- Cylinder and mount of a pneumatic swing clamp; 1,500 a year. Air to 8 bar and 60 °C; weld spatter outside.
- Datum: lower mounting face and cylinder axis. The upper mounting face is at 141.8 mm.
- Four M8 screws on a 50 mm square, from either end, heads (13 × 8 mm) sunk.
- A 50 mm piston; its seal passes the lower port during assembly.
- End closures with 51.8 mm flanges at 4 to 11 and 127.6 to 135.8 mm, held by 2 mm spiral rings of 55 mm outside diameter. Air pushes each with up to 1.6 kN.
- The lower closure's 3 mm key points to the port side at 7.5 mm, reaching 29 mm from the axis.
- 1/8 NPT fittings at 18.5 and 107.3 mm, throttled for about 80 mm/s. An M5 locking screw at 131 mm.
- Four 6.5 × 5 mm and four 4 mm round switches.
- Plan: 80 × 75 mm at most.

Screw channels and switch slots run the full length, so an extrusion in 6063-T6 gives them for nothing once the die is paid, and 1,500 a year pays for it. The bore is then turned and honed, and hard anodised for the seal.

A 13 mm screw head, 25 mm off the centre lines, reaches 31.5 mm, so the body is 64 mm square. Its wall is too thin for a port thread. A rib 7 mm proud leaves 14 mm from face to bore: 10.5 mm for the port, then a 1.1 mm orifice as throttle.

The screw channels open toward the corners, which keeps the die free of long thin cores. Seats of 52 mm take the closures' flanges. A recess 51 mm across at the lower orifice keeps its edge off the passing seal.

The thinnest wall, 0.9 mm, lies between ring groove and head pocket. It is outside the seals and holds no air.

The part in FreeCAD (millimetres):

```python
"""Body."""

import math
import FreeCAD as App
import Part
from FreeCAD import Vector

BORE = 50
BODY_SQUARE = 64
BODY_H = 141.8
RIB_W = 16.5
RIB_FACE = BODY_SQUARE / 2 + 7
PROFILE_R = 0.4
MOUNT_PITCH = 50  # four M8 or 5/16 in screws, tightened to 7 N m at most
MOUNT_R = MOUNT_PITCH / math.sqrt(2)
CHANNEL_W, CHANNEL_LAND = 10, 1
CHANNEL_LIP_AT = BODY_SQUARE / math.sqrt(2) - CHANNEL_W / 2 - CHANNEL_LAND
HEAD_POCKET_W, HEAD_POCKET_DEPTH = 14, 9.5  # for ISO 4762 M8 heads
LIP_LAND = 0.4  # takes the knife edge off each pocket's lips
LIP_AT = BODY_SQUARE / math.sqrt(2) - HEAD_POCKET_W / 2 - LIP_LAND
T_SLOT_AT, T_SLOT_W, T_SLOT_DEPTH = 13.4, 6.7, 5.2  # for 6.5 x 5 switches
T_SLOT_MOUTH, T_SLOT_LIP = 5.7, 1
ROUND_SLOT_D = 4.3  # for round 4 mm switches
ROUND_SLOT_AT = (RIB_W + ROUND_SLOT_D) / 2  # the rib's flanks run straight into their slots
ROUND_SLOT_SUNK, ROUND_SLOT_MOUTH = 3, 3.4
DIE_LINE_AT, DIE_LINE_R, DIE_LINE_DEPTH = -7.5, 1, 0.4
PORT_Z = (18.5, 107.3)  # release, clamp
PORT_D = 10.1
PORT_THREAD_DEPTH = 8.5
PORT_DRILL, PORT_DEPTH, PORT_MOUTH = 8.6, 10.5, 10.6
ORIFICE_D = 1.1  # throttles the exhaust and so sets the speed
PORT_RELIEF_D, PORT_RELIEF_W, PORT_RELIEF_RAMP = 51, 2, 1.5  # takes the piston seal past the lower orifice as it goes in
SIDE_SCREW_Z = 131
SEAT_D, MOUTH_CHAMFER = 52, 1
BORE_LEAD_IN = (0.4, 0.7)  # radial and axial, for the seals
RING_GROOVE_D, RING_GROOVE_W = 55, 2.15
LOWER_RING_INSET = 4  # base to the ring's inner face
UPPER_RING_INSET = 6  # top to the ring's inner face
RING_T = 2
LOWER_GROOVE_Z = LOWER_RING_INSET - RING_T
UPPER_GROOVE_Z = BODY_H - UPPER_RING_INSET + RING_T - RING_GROOVE_W
CAP_FLANGE_Z, GLAND_FLANGE_Z = 11, 127.6  # their inner faces, as the air holds them against the rings
END_PLAY = 0.25  # so that a ring goes in at any tolerance
CAP_SEAT_Z, GLAND_SEAT_Z = CAP_FLANGE_Z + END_PLAY, GLAND_FLANGE_Z - END_PLAY
KEYWAY_W, KEYWAY_END, KEYWAY_DEPTH = 3.1, 30, 9.7
M5 = 5

Z_AXIS = Vector(0, 0, 1)


def half_section(*corners):
    """The half section of a round piece, from (diameter, height) corners."""
    points = [Vector(d / 2, 0, z) for d, z in corners]
    return Part.Face(Part.makePolygon(points + points[:1]))


def band(inner_d, outer_d, start, width):
    """The half section of a plain ring or groove."""
    return half_section((inner_d, start), (outer_d, start), (outer_d, start + width), (inner_d, start + width))


def block(x, y, length, width):
    """A block as tall as the body, centred on (x, y)."""
    return Part.makeBox(length, width, BODY_H, Vector(x - length / 2, y - width / 2, 0))


def round_ended(corners, tip, height):
    """A prism whose outline runs through the corners and closes with an arc through the tip."""
    points = [Vector(x, y, 0) for x, y in corners]
    arc = Part.Arc(points[-1], Vector(tip[0], tip[1], 0), points[0]).toShape()
    outline = Part.Wire(Part.makePolygon(points).Edges + [arc])
    return Part.Face(outline).extrude(Vector(0, 0, height))


def corner_channels(width, lip_at, height):
    """Four channels round the mounting screws, open toward the corners, with a land on each lip."""
    r, end = width / 2, lip_at + width
    channel = round_ended(
        [(MOUNT_R, -r), (lip_at, -r), (lip_at, -width), (end, -width),
         (end, width), (lip_at, width), (lip_at, r), (MOUNT_R, r)],
        (MOUNT_R - r, 0), height)
    return [channel.rotated(Vector(), Z_AXIS, angle) for angle in (45, 135, 225, 315)]


def round_slots():
    """The four slots for round switches, two of them along the rib."""
    x, r = BODY_SQUARE / 2 - ROUND_SLOT_SUNK, ROUND_SLOT_D / 2
    neck = x + math.sqrt(r ** 2 - (ROUND_SLOT_MOUTH / 2) ** 2)
    end = BODY_SQUARE / 2 + ROUND_SLOT_SUNK
    low, high = ROUND_SLOT_AT - ROUND_SLOT_MOUTH / 2, ROUND_SLOT_AT + ROUND_SLOT_MOUTH / 2
    tip = (x - r, ROUND_SLOT_AT)
    by_rib = round_ended([(x, RIB_W / 2), (end, RIB_W / 2), (end, high), (neck, high)], tip, BODY_H)
    plain = round_ended([(neck, low), (end, low), (end, high), (neck, high)], tip, BODY_H)
    slots = [by_rib, plain.mirror(Vector(), Vector(1, 0, 0))]
    return slots + [s.mirror(Vector(), Vector(0, 1, 0)) for s in slots]


def upright_edges(shape):
    """The edges that run the full height of the extrusion."""
    return [e for e in shape.Edges if e.BoundBox.ZLength > BODY_H - 0.01]


def body_profile():
    """The outside of the extrusion: port rib, corner channels and eight switch slots."""
    half = BODY_SQUARE / 2
    profile = block(0, 0, BODY_SQUARE, BODY_SQUARE)
    profile = profile.fuse(block(RIB_FACE / 2, 0, RIB_FACE, RIB_W)).removeSplitter()
    profile = profile.cut(corner_channels(CHANNEL_W, CHANNEL_LIP_AT, BODY_H))
    for x in (-T_SLOT_AT, T_SLOT_AT):
        for side in (-1, 1):
            y = side * (BODY_SQUARE - T_SLOT_LIP - T_SLOT_DEPTH) / 2
            profile = profile.cut(block(x, y, T_SLOT_W, T_SLOT_DEPTH - T_SLOT_LIP))
            profile = profile.cut(block(x, side * half, T_SLOT_MOUTH, T_SLOT_DEPTH))
    profile = profile.cut(round_slots()).removeSplitter()

    rounded = []
    for e in upright_edges(profile):
        x, y = abs(e.CenterOfMass.x), abs(e.CenterOfMass.y)
        on_face = max(x, y) > half - 0.01
        on_lip = (x + y) / math.sqrt(2) > CHANNEL_LIP_AT - 0.01
        if on_face or on_lip:
            rounded.append(e)
    profile = profile.makeFillet(PROFILE_R, rounded)
    slot_floors = [e for e in upright_edges(profile)
                   if abs(abs(e.CenterOfMass.y) - half + T_SLOT_DEPTH) < 0.01]
    profile = profile.makeFillet(PROFILE_R, slot_floors)
    die_line = Vector(DIE_LINE_AT, DIE_LINE_DEPTH - DIE_LINE_R - half, 0)
    return profile.cut(Part.makeCylinder(DIE_LINE_R, BODY_H, die_line))


def port_relief():
    """The (diameter, height) corners of the shallow recess into which the lower orifice opens."""
    low, high = PORT_Z[0] - PORT_RELIEF_W / 2, PORT_Z[0] + PORT_RELIEF_W / 2
    return [(BORE, low - PORT_RELIEF_RAMP), (PORT_RELIEF_D, low), (PORT_RELIEF_D, high), (BORE, high + PORT_RELIEF_RAMP)]


lead_r, lead_l = BORE_LEAD_IN
mouth_d = SEAT_D + 2 * MOUTH_CHAMFER
body = body_profile()

# Bore, with a seat for an end piece at each end
bore = half_section(
    (0, 0), (mouth_d, 0), (SEAT_D, MOUTH_CHAMFER), (SEAT_D, CAP_SEAT_Z),
    (BORE + 2 * lead_r, CAP_SEAT_Z), (BORE, CAP_SEAT_Z + lead_l),
    *port_relief(),
    (BORE, GLAND_SEAT_Z - lead_l), (BORE + 2 * lead_r, GLAND_SEAT_Z),
    (SEAT_D, GLAND_SEAT_Z), (SEAT_D, BODY_H - MOUTH_CHAMFER), (mouth_d, BODY_H), (0, BODY_H),
)
body = body.cut(bore.revolve(Vector(), Z_AXIS, 360))
for start in (LOWER_GROOVE_Z, UPPER_GROOVE_Z):
    groove = band(BORE, RING_GROOVE_D, start, RING_GROOVE_W)
    body = body.cut(groove.revolve(Vector(), Z_AXIS, 360))

# Pockets for the mounting screws' heads, at both ends
for start in (0, BODY_H - HEAD_POCKET_DEPTH):
    pockets = corner_channels(HEAD_POCKET_W, LIP_AT, HEAD_POCKET_DEPTH)
    body = body.cut([p.translated(Vector(0, 0, start)) for p in pockets])

# Keyway for the bottom cap
key_r = KEYWAY_W / 2
body = body.cut(round_ended(
    [(KEYWAY_END - key_r, key_r), (0, key_r), (0, -key_r), (KEYWAY_END - key_r, -key_r)],
    (KEYWAY_END, 0), KEYWAY_DEPTH))

# Ports and side screw
inward = Vector(-1, 0, 0)
for z in PORT_Z:
    at = Vector(RIB_FACE, 0, z)
    body = body.cut(Part.makeCylinder(PORT_D / 2, PORT_THREAD_DEPTH, at, inward))
    body = body.cut(Part.makeCone(PORT_MOUTH / 2, 0, PORT_MOUTH / 2, at, inward))
    body = body.cut(Part.makeCylinder(PORT_DRILL / 2, PORT_DEPTH, at, inward))
    body = body.cut(Part.makeCylinder(ORIFICE_D / 2, RIB_FACE, at, inward))
body = body.cut(Part.makeCylinder(M5 / 2, RIB_FACE, Vector(RIB_FACE, 0, SIDE_SCREW_Z), inward))

result = body.removeSplitter()
Part.show(result)
```
